- A tube guard over a mower ends at the rear in two upright legs. This piece joins one leg to the side of the control box, and must let the guard come off with hand tools.
- Datum: the box's flat side wall, 3 mm steel, and the level of the leg's lower end.
- The leg is a 25 mm square tube, its centre 58.5 mm out from the wall.
- Below it, on the wall and centred on the leg, sits a 60 mm square vent whose top edge is 6 mm under the leg's end. It must stay free.
- The wall is clear up to 60 mm above the leg's end.
- Load: 400 N straight down the leg.
- Rain and washing. 1,000 a year.

An angle suits this: one side bolts flat to the wall and the other forms a shelf under the leg. The upright side points up, because the vent takes the room below. The 4 mm shelf then clears the vent by 2 mm.

It is laser cut and folded from S235. At the fold the piece is 72 mm wide, so its section modulus is 72 × 4² / 6 = 192 mm³. The load of 400 N at 54.5 mm gives 114 MPa. The shelf tapers to 40 mm at its tip, where the moment has faded, and runs 4 mm past the leg for the weld.

Two 9 mm holes for M8 bolts sit 48 mm apart and 40 mm up, which gives them a good lever against tipping. An 8 mm hole under the leg vents and drains the tube. The foot is powder coated after welding.

CAD program (FreeCAD, mm):

```python
"""Rear foot. A tapered angle on the box's wall; the origin is in its corner, level with the leg's end."""

import math

import FreeCAD as App
import Part
from FreeCAD import Vector

SIDES = (-1, 1)  # left, right
CLEAR = {3: 3.4, 4: 4.5, 5: 5.5, 6: 6.6, 8: 9, 10: 11, 12: 13}  # clearance holes
VENT = 4  # in closed tubes
SIDE_X, SIDE_T = 307, 6  # inner face of the side plates
SIDE_OUT = SIDE_X + SIDE_T
GUARD = 25
GUARD_X = SIDE_OUT + GUARD / 2
FOOT_OUT = 342
REAR_FOOT_T, REAR_FOOT_Z, REAR_FOOT_L, REAR_FOOT_TIP, REAR_FOOT_H, REAR_FOOT_BOLTS = 4, 378, 72, 40, 52, 48
REAR_FOOT_BOLT_Z = REAR_FOOT_Z + 40
BOX_W = 534


def folded(points, thick, radius):
    """The section of a folded sheet: one face follows the points, and the metal lies to their left."""
    p = [Vector(x, z, 0) for x, z in points]
    ways = [(b - a).normalize() for a, b in zip(p, p[1:])]
    left = [Vector(-w.y, w.x, 0) for w in ways]
    other = [q + (a + b) * (thick / (1 + a.dot(b))) for q, a, b in zip(p, left[:1] + left, left + left[-1:])]
    near, far = [0], [0]
    for a, b in zip(ways, ways[1:]):
        outer, inner = (near, far) if a.cross(b).z > 0 else (far, near)
        outer.append(radius + thick)
        inner.append(radius)
    near.append(0)
    far.append(0)
    corners = list(zip(p, near)) + list(zip(other, far))[::-1]
    section = rounded(*[(q.x, q.y, r) for q, r in corners])
    return section.rotated(Vector(0, 0, 0), Vector(1, 0, 0), 90)


def rounded(*corners):
    """An outline through (x, y, radius) corners."""
    points = [Vector(x, y, 0) for x, y, r in corners]
    bends = []
    for i, (x, y, r) in enumerate(corners):
        p = points[i]
        if not r:
            bends.append((p,))
            continue
        a = (points[i - 1] - p).normalize()
        b = (points[(i + 1) % len(points)] - p).normalize()
        angle = a.getAngle(b) / 2
        start, end = p + a * (r / math.tan(angle)), p + b * (r / math.tan(angle))
        middle = p + (a + b).normalize() * (r / math.sin(angle) - r)
        bends.append((start, middle, end))
    edges = []
    for i, bend in enumerate(bends):
        edges.append(Part.LineSegment(bends[i - 1][-1], bend[0]).toShape())
        if len(bend) == 3:
            edges.append(Part.Arc(*bend).toShape())
    return Part.Face(Part.Wire(edges))


t, out, half, tip = REAR_FOOT_T, FOOT_OUT - BOX_W / 2, REAR_FOOT_L / 2, REAR_FOOT_TIP / 2
section = folded([(0, REAR_FOOT_H), (0, -t), (out, -t)], t, t)
foot = section.translated(Vector(0, half, 0)).extrude(Vector(0, -2 * half, 0))

outline = rounded((0, -half, 0), (5 * t, -half, 0), (out, -tip, 3), (out, tip, 3), (5 * t, half, 0), (0, half, 0))
foot = foot.common(outline.translated(Vector(0, 0, -REAR_FOOT_H)).extrude(Vector(0, 0, 2 * REAR_FOOT_H)))

holes = [
    Part.makeCylinder(CLEAR[8] / 2, t, Vector(0, s * REAR_FOOT_BOLTS / 2, REAR_FOOT_BOLT_Z - REAR_FOOT_Z), Vector(1, 0, 0))
    for s in SIDES
]
holes.append(Part.makeCylinder(VENT, t, Vector(GUARD_X - BOX_W / 2, 0, -t)))
foot = foot.cut(holes).removeSplitter()

result = foot
Part.show(result)
```
